Behind this pane, six infrared pairs and two 38 kHz receivers look forward and sideways from a robot's bumper, up to 62 degrees to each side, and they should not be seen from outside. It sits in a recess of the bumper whose floor has a radius of 132.4 mm at the lower edge and 132.1 at the upper, about the robot's upright axis; the recess runs from 27.6 to 58.4 mm above the floor, and its ends slant from 10.5 mm ahead of the axis below to 17.3 above. A land carries the rim, 3 mm wide above and below and about 9 at the ends. Flat walls meet a buffer that stands further out, but a ledge may touch the pane; 100,000 a year.

The pane must pass infrared and look black, which a dyed polycarbonate does; PC also stands knocks that would crack acrylic. It is injection moulded, 1.5 mm thick, and glued to the land with 0.1 mm of play round its edge.

It wraps about 85 degrees to each side at its lower edge. That is just short of a half circle, so the bent pane still draws straight forward out of its mould. No joint crosses the sensors' view.

The outer face stands slightly proud of the bumper. A bevel, 1.2 mm wide and 0.5 deep, runs round it so that cloth and chair legs slide off. Corners have a radius of 2.5 mm. The film gate feeds the lower edge and is sheared flush, away from the view.

A ledge that misses the buffer strikes the pane itself, between its lands. That case is to be tested.

The model, in build123d:

```python
"""Window."""

import math
from build123d import *

RIB_DRAFT = 0.6
WINDOW_Z0, WINDOW_Z1, WINDOW_X0, WINDOW_X1 = 27.7, 58.3, 10.6, 17.4
WINDOW_R = 133.9
WINDOW_T = 1.5
WINDOW_BEVEL = (1.2, 0.5)


def plan(points, r=0):
    """A polygon with rounded corners."""
    area = sum(a[0] * b[1] - a[1] * b[0] for a, b in zip(points, [*points[1:], points[0]]))
    with BuildSketch() as outline:
        Polygon(*(points if area > 0 else points[::-1]), align=None)
        if r:
            fillet(outline.vertices(), r)
    return outline.sketch


def turned(profile, at=(0, 0)):
    """A profile of (radius, height) revolved about an upright axis."""
    return Solid.revolve(Plane.XZ * plan(profile).faces()[0], 360, Axis.Z).moved(Location((*at, 0)))


def across(sketch, y0, y1):
    """A side view, drawn as (x, z), extruded from y0 to y1."""
    return Solid.extrude(Plane.XZ.offset(-y0) * sketch.faces()[0], (0, y1 - y0, 0))


def leaning(r, z0, z, draft=RIB_DRAFT):
    """The radius at z of a drafted wall that has the radius r at z0."""
    return r - (z - z0) * math.tan(math.radians(draft))


def window_form(play, lap=0, depth=WINDOW_T):
    """The window's outline with edges that open outward; with play it is the rebate, with a lap the opening."""
    z0, z1, lean = WINDOW_Z0 - play + lap, WINDOW_Z1 + play - lap, 0.05
    r0, r1 = (leaning(WINDOW_R, WINDOW_Z0, z) for z in (z0, z1))
    band = turned([(r0, z0), (r1, z1), (r1 - depth, z1 - depth * lean), (r0 - depth, z0 + depth * lean)])
    x0, x1 = WINDOW_X0 - play + 3 * lap, WINDOW_X1 - play + 3 * lap
    return band & across(plan([(x0, z0 - 0.1), (150, z0 - 0.1), (150, z1 + 0.1), (x1, z1 + 0.1)], 2.5), -140, 140)


with BuildPart() as window:
    add(window_form(0))
    face = window.faces().sort_by(SortBy.AREA)[-1]
    chamfer(face.edges(), *WINDOW_BEVEL, reference=face)

result = window.part
```
